Two battery modules, 12 kg each, stand side by side in a mobile robot and are clamped down by a bar. Something has to lie between them and the painted steel floor plate, to keep them from slipping and rattling.

Datum is the middle of the pair. Each module's base is 105 x 370 mm, with 0.5 mm between the two. Steel stops round them leave 211.5 x 371 mm. Under the modules the floor plate has an opening of 152.5 x 300 mm, 25 mm above dusty concrete, and dirt must not come up through it. The modules are lifted out for exchange, and this part should stay behind. Temperatures are those of a heated hall. 300 a year.

The part has to grip, damp and seal, so it is a sheet of EPDM rubber, 2 mm thick, cut to outline. At this thickness it evens out the paint and weld marks on the plate without letting the clamped modules rock.

It measures 210.5 x 370 mm, the full base of the pair, and fits between the stops with 0.5 mm all round. I leave it without a hole, so it also closes the opening in the floor plate. At least 29 mm of rubber lies on steel on every side. That is enough to glue it down, so it stays in place when the modules come out.

The corners are rounded at 8 mm.

CAD program (FreeCAD, mm):

```python
"""Battery mat."""

import FreeCAD as App
import Part
from FreeCAD import Vector

BATTERY = (105, 370, 195)
BATTERY_PITCH = 105.5
MAT = (BATTERY[0] + BATTERY_PITCH, BATTERY[1], 2)

size = MAT
radius = 8

mat = Part.makeBox(*size, Vector(-size[0] / 2, -size[1] / 2, 0))
upright = [e for e in mat.Edges if abs(e.BoundBox.ZLength - size[2]) < 0.01]
result = mat.makeFillet(radius, upright)
Part.show(result)
```
